- Carries 160 A continuously from a cable lug to one blade of a size 00 fuse, with little loss.
- Datum: z from the seat on the plastic body, x from the fuse's centre, y from the centre line; mm.
- Blade: 5.8 to 6.2 thick, 15 high, lower edge to rest at z 15.5, reaching out to x 39.25. No metal nearer the centre than x 28.5.
- Lug: on an M8 bolt at x 50, its head below; 10 N·m.
- Body: flat seat out to x 43, between cheeks 20.3 apart. Two M3 thread-rolling screws come up at x 36.2, y ±6.
- A yoke of 3 mm spring wire presses the grip shut from both sides at x 32, z 25.8, with 76 to 100 N. Its ends, chamfered to 2 mm across, rise toward the grip at 40°. Its crossbar lies across at x 33, z 3.8, and must stay there.
- Pulling the fuse lifts this part with up to 125 N.
- Closed, warm switchboard; 200,000 a year.

Every joint would add heat, so lug plate, legs and jaws are one stamping of 1.8 mm half-hard copper, silver plated. A progressive die suits 200,000 a year.

The two legs stand up at the plate's inner end and twist a quarter turn into jaws that lie along the blade. Each keeps 7 × 1.8 = 12.6 mm², so the pair runs at 6.3 A/mm². The jaws close from 6 to 5.7 mm above the twist, which puts the grip beside the yoke's tips. Holes of 2.7 mm keep those tips in place.

A tab between the legs stops the blade at z 15.5; a 1.5 mm slit frees it from the other leg. The jaws flare by 25° above z 31.5, clear of the seated blade, to lead it in.

Two collars raise the M3 thread from 1.8 to about 2.8 mm and, with the legs, keep the crossbar in place. Their flanks slope so that a tipped die can form them.

CAD program (build123d, mm):

```python
"""Contact."""

from math import cos, pi, radians, sin, tan
from build123d import *

T, BEND_R = 1.8, 1.5
STUD_X, STUD_HOLE = 50, 8.4
PLATE_END, PLATE_W, PLATE_R, TANG_X, TANG_W = 60.5, 22, 2.5, 44.5, 20
COLLAR_X, COLLAR_Y, COLLAR_D, COLLAR_H, COLLAR_HOLE = 36.2, 6, 6, 1.1, 2.7
PIP_D, PIP_H = 3, 0.8
JAW_X, FORK_X = 28.5, 32.6
JAW_GAP = 5.7
BLADE = 6  # IEC 60269-2 size 00: blades 6 x 15, contacts 57 apart
LEG_GAP, LAND_Z = BLADE, 20  # the legs leave the blade's edge free; the jaws close in above them and grip beside the spring
TWIST_LOW, TWIST_HIGH, TWIST_STEPS, RAKE = 4, 12.5, 8, 40  # the twist ends on a line that rises toward the stud at the rake
STOP_Z, STOP_SLIT = 15.5, 1.5  # the blade's seat; its slit is as wide as a punch
FLARE_Z, FLARE, FLARE_R, TIP_L, TIP_R = 31.5, 25, 3, 2.8, 1.5
EYELET_Z, EYELET_D = 25.8, 2.7
OUT_R, RISE = BEND_R + T, tan(radians(RAKE))
LEG_Y, JAW_Y = LEG_GAP / 2, JAW_GAP / 2
JAW_LEAN = Vector(0, JAW_Y - LEG_Y, LAND_Z - TWIST_HIGH)
JAW_W = TANG_W / 2 - LEG_Y
HOLE_X = JAW_X + JAW_W / 2
TIP = [(0, 0, 0), (0, TIP_L, TIP_R), (JAW_W, TIP_L, TIP_R), (JAW_W, 0, 0)]
PLATE_EDGE = [(PLATE_END, 0, 0), (PLATE_END, PLATE_W / 2, PLATE_R), (TANG_X + 1, PLATE_W / 2, 1), (TANG_X, TANG_W / 2, 1),
              (JAW_X + OUT_R, TANG_W / 2, 0)]
PLATE_FORK = [(JAW_X + OUT_R, LEG_Y, 0), (FORK_X, LEG_Y, 0.7), (FORK_X, 0, 0)]
UP = (Align.CENTER, Align.CENTER, Align.MIN)


def outline(corners):
    """A face from (x, y, corner radius) points."""
    with BuildSketch() as sketch:
        with BuildLine():
            FilletPolyline([c[:2] for c in corners], radius=[c[2] for c in corners], close=True)
        make_face()
    return sketch.sketch


def twist_point(along, across):
    """A point in the middle of the strip, which turns about its inner edge; along runs from 0 to 1."""
    turn = pi / 2 * sin(pi / 2 * along) ** 2
    return Vector(JAW_X + T / 2 * cos(turn) + across * sin(turn), LEG_Y + T / 2 * sin(turn) + across * cos(turn),
                  TWIST_LOW + along * (TWIST_HIGH - TWIST_LOW) + across * sin(turn) * RISE)


def twist_section(along):
    """The strip's four corners there."""
    inner, outer = twist_point(along, 0), twist_point(along, JAW_W)
    runs = [twist_point(along + 0.01, edge) - twist_point(along - 0.01, edge) for edge in (0, JAW_W)]
    a, b = ((outer - inner).cross(run).normalized() * T / 2 for run in runs)
    return [inner - a, inner + a, outer + b, outer - b]


def contact_form():
    """The contact as the press forms it, before it is pierced."""
    with BuildPart() as form:
        extrude(outline(PLATE_EDGE + PLATE_FORK), T, dir=(0, 0, 1))
        revolve(faces().sort_by(Axis.X)[0], Axis((JAW_X + OUT_R, 0, OUT_R), (0, 1, 0)), 90)
        with Locations((JAW_X, LEG_Y, OUT_R)):  # leg, twist and jaw keep the strip's full width
            Box(T, JAW_W, TWIST_LOW - OUT_R, align=Align.MIN)
        add(Solid.make_loft([Wire.make_polygon(twist_section(step / TWIST_STEPS)) for step in range(TWIST_STEPS + 1)]))
        extrude(faces().filter_by(GeomType.PLANE).sort_by(Axis.Z)[-1], JAW_LEAN.length, dir=JAW_LEAN)
        extrude(faces().filter_by(GeomType.PLANE).sort_by(Axis.Z)[-1], FLARE_Z, dir=(0, 0, 1))
        split(bisect_by=Plane.XY.offset(FLARE_Z), keep=Keep.BOTTOM)
        flare = Axis((JAW_X, JAW_Y + T + FLARE_R, FLARE_Z), (-1, 0, 0))
        revolve(faces().sort_by(Axis.Z)[-1], flare, FLARE)
        tip = extrude(Plane.XZ.offset(-JAW_Y) * Pos(JAW_X, FLARE_Z) * outline(TIP), T, dir=(0, 1, 0), mode=Mode.PRIVATE)
        add(tip.rotate(flare, FLARE))
        mirror(about=Plane.XZ)
        with Locations((JAW_X, -LEG_Y - T / 2, TWIST_HIGH)):  # a tab on one jaw seats the middle of the blade's edge
            Box(T, T / 2 + LEG_GAP - STOP_SLIT, STOP_Z - TWIST_HIGH, align=Align.MIN)
        with Locations((COLLAR_X, COLLAR_Y, T), (COLLAR_X, -COLLAR_Y, T)):  # screw collars, conical
            Cone(COLLAR_D / 2, COLLAR_D / 2 - COLLAR_H / RISE, COLLAR_H, align=UP)
        with Locations((COLLAR_X, 0, T)):  # pip behind the spring's crossbar
            Cone(PIP_D / 2, PIP_D / 2 - PIP_H / RISE, PIP_H, align=UP)
        with Locations((COLLAR_X, 0)), GridLocations(0, COLLAR_Y, 1, 3):  # the dents that raise them
            Cone(PIP_D / 2, PIP_D / 2 - PIP_H / RISE, PIP_H, align=UP, mode=Mode.SUBTRACT)
    return form.part


with BuildPart() as contact:
    add(contact_form())
    with Locations(Location((HOLE_X, 0, EYELET_Z), (90, 0, 0))):  # seats of the spring's tips
        Cylinder(EYELET_D / 2, PLATE_W, mode=Mode.SUBTRACT)
    with Locations(*[(COLLAR_X, y, T + COLLAR_H) for y in (COLLAR_Y, -COLLAR_Y)]):  # the screws roll their own thread
        Hole(COLLAR_HOLE / 2, T + COLLAR_H)
    with Locations((STUD_X, 0, T)):
        Hole(STUD_HOLE / 2, T)

result = contact.part
```
